This pin is the hinge for two kinds of moving part on a pool cleaner, six in each and 300,000 a year. In four places it crosses a 28.4 mm gap between plastic lugs 3.2 mm thick and carries a latch 27.6 mm wide that pulls with up to 35 N. In the other two it crosses a nozzle 36.6 mm wide over its cheeks and carries a light flap. All fixed holes are 2.45 mm, the moving parts' bores are nowhere under 2.7 mm, and the pin must stay put for years in chlorinated water, though it's only reachable from one side.

One pin for both places saves a part number, so the wider one sets the length: 36.6 mm under the head fills the nozzle's cheeks and stands 1.8 mm out of the far latch lug.

The shank is 2.5 mm, a light press in the 2.45 mm holes and free in the moving bores. The latch's bore is narrowest in its middle, so at worst all 35 N bear there. With the lugs' middles 31.6 mm apart, the bending moment is 35 x 31.6 / 4 = 276 N mm. Over 1.53 mm³ that makes 180 MPa, still within stainless 316, which I choose for the chlorine.

At 300,000 a year the pin is cold-headed from wire, with no turning. The head, 4 mm across and 0.8 mm high, stops it at the first lug, and a short knurl rolled under the head grips the plastic. The far end is chamfered 0.3 mm to find the second hole.

CAD program (CadQuery, mm):

```python
"""Hinge pin. The knurl rolled under its head is drawn plain."""

import cadquery as cq

HINGE_PIN_D = 2.5
HINGE_PIN_L = 36.6
PIN_HEAD = 0.8

d = HINGE_PIN_D
length = HINGE_PIN_L

pin = (
    cq.Workplane("XZ")
    .moveTo(0, -length)
    .lineTo(d / 2 - 0.3, -length)
    .lineTo(d / 2, -length + 0.5)
    .lineTo(d / 2, 0)
    .lineTo(0.8 * d, 0)
    .lineTo(0.8 * d, PIN_HEAD - 0.4)
    .tangentArcPoint((0.8 * d - 0.4, PIN_HEAD), relative=False)
    .lineTo(0, PIN_HEAD)
    .close()
    .revolve(360, (0, 0, 0), (0, 1, 0))
)

result = pin
```
